A drone battery's protection module sits inside the case, while its power plug hangs outside, behind the case wall. Plus and minus each need a conductor between them.

Datum: the pack's middle, y forward; heights from the module's top face.
- Module terminals: M5, at y = −22, height 0.
- Plug terminals: M5, at y = −107, height 27.
- Plus and minus run side by side, their centre lines 24 mm apart, with a thin plastic barrier between them behind y = −64.
- The way up is an opening whose rear edge lies at y = −61. Behind it a plastic deck reaches height 25.2.

Current: 250 A in hover, 345 A at most, in a closed box; keep the loss below 5 W each. We need 60,000 a year.

Copper bar of 20 × 3 mm is bent into a step. Width is limited by the neighbour: at 24 mm spacing, 20 mm bars leave 4 mm for the barrier. About 108 mm of bar between the screws has 31 µΩ, which loses 3.7 W at 345 A and 1.9 W in hover.

The bar runs flat from the module, rises at y = −55 and runs back to the plug. Its upright clears the opening's rear edge by about 4.5 mm, and its upper run lies 1.8 mm above the deck.

Both bends have a radius of 5 mm on the centre line, so 3.5 mm inside. That is more than the thickness, and soft copper takes it without cracking. A stack of cables would need lugs and more room.

Two 5.5 mm holes take the M5 screws, each 9 mm from its end. The bar is tumbled and tinned for lasting contact.

The model, in build123d:

```python
"""Plug bar. x runs from the bar's own centre line, y from the pack's middle; the module's top face lies at z = 607."""

import math
from build123d import *

CUT = Mode.SUBTRACT
CLEAR = {3: 3.4, 4: 4.5, 5: 5.5, 6: 6.6, 8: 8.5}  # clearance holes
REAR_Z = (541, 630)
BATTERY_Y = -236
BATTERY_Z = (397, REAR_Z[1])
HEAD_TOP = 649
PLUG_Y = -343
CELL_STACK, MANAGER = (236, 126, 196), (170, 70, 14)  # the cells under the module, and the module itself: width, depth, height
BAR_SECTION = (20, 3)
BAR_BEND = 5
BAR_RISE_Y = -55
BAR_SCREWS = [(-12, -22), (12, -22)]
MANAGER_TOP = BATTERY_Z[0] + CELL_STACK[2] + MANAGER[2]
PLUG_POST = 4


def rect(x0, x1, y0, y1):
    return [(x0, y0), (x1, y0), (x1, y1), (x0, y1)]


def centred(width, height, x=0, y=0):
    return rect(x - width / 2, x + width / 2, y - height / 2, y + height / 2)


def slope(angle):
    return math.tan(math.radians(angle))


def each_side(value, points):
    return value if isinstance(value, list) else [value] * len(points)


def corners(points, radius=0, inset=0):
    """The corners (x, y[, radius]) of an outline whose sides are drawn in by inset: start, middle, end and signed radius of each rounding."""
    spots, insets, out = [Vector(*p[:2]) for p in points], each_side(inset, points), []
    hand = math.copysign(1, sum(a.cross(b).Z for a, b in zip(spots, spots[1:] + spots[:1])))
    for k, spot in enumerate(spots):
        a, b = (spot - spots[k - 1]).normalized(), (spots[(k + 1) % len(spots)] - spot).normalized()
        turn, r = a.cross(b).Z, points[k][2] if len(points[k]) > 2 else radius
        spot = spot + (b * insets[k - 1] - a * insets[k]) * (hand / turn)
        r = r and max(r - math.copysign(1, turn * hand) * min(insets), r / 3)
        half = math.acos(a.dot(b)) / 2
        out.append((spot - a * (r * math.tan(half)), spot + (b - a).normalized() * (r / math.cos(half) - r), spot + b * (r * math.tan(half)), math.copysign(r, turn)))
    return out


def sketch(points, radius=0, inset=0, plane=Plane.XY):
    """A face of straight sides and rounded corners."""
    bends = corners(points, radius, inset)
    edges = []
    for (start, middle, end, r), following in zip(bends, bends[1:] + bends[:1]):
        edges += [Edge.make_three_point_arc(start, middle, end)] if r else []
        edges.append(Edge.make_line(end, following[0]))
    return plane * Face(Wire(edges))


def turned(profile, at=(0, 0), plane=Plane.XY, mode=Mode.ADD, arc=360):
    """Revolves a profile of (radius, z[, rounding]) about the plane's normal through at."""
    origin = plane.from_local_coords((*at, 0))
    return revolve(sketch(profile, plane=Plane(origin, plane.x_dir, -plane.y_dir)), Axis(origin, plane.z_dir), arc, mode=mode)


def bosses(spots, d, z0, z1, draft=0, plane=Plane.XY, mode=Mode.ADD):
    """Round bosses from z0, d across where they end at z1."""
    boss = turned([(0, z0), (d / 2 + slope(draft) * abs(z1 - z0), z0), (d / 2, z1), (0, z1)], mode=Mode.PRIVATE)
    add([plane * Pos(*spot) * boss for spot in spots], mode=mode)


def holes(spots, d, z0, z1, draft=0, plane=Plane.XY):
    """Holes from their mouth at z0, d across at z1."""
    bosses(spots, d, z0, z1, draft, plane, CUT)


def plug_bar_path():
    """From the protection module over the case's rim to the plug."""
    low, high = MANAGER_TOP + BAR_SECTION[1] / 2, BATTERY_Z[1] + PLUG_POST + BAR_SECTION[1] / 2
    return [Vector(0, y, z) for y, z in ((BAR_SCREWS[0][1] + 9, low), (BAR_RISE_Y, low), (BAR_RISE_Y, high), (PLUG_Y - BATTERY_Y - 9, high))]


PLUG_BAR_HOLES = [(0, BAR_SCREWS[0][1]), (0, PLUG_Y - BATTERY_Y)]

path = plug_bar_path()
with BuildPart() as bar:
    with BuildLine() as line:
        FilletPolyline(*path, radius=BAR_BEND)
    sweep(sketch(centred(*BAR_SECTION), plane=Plane(path[0], (1, 0, 0), (0, -1, 0))), line.line)
    holes(PLUG_BAR_HOLES, CLEAR[5], MANAGER_TOP, HEAD_TOP)

result = bar.part
```
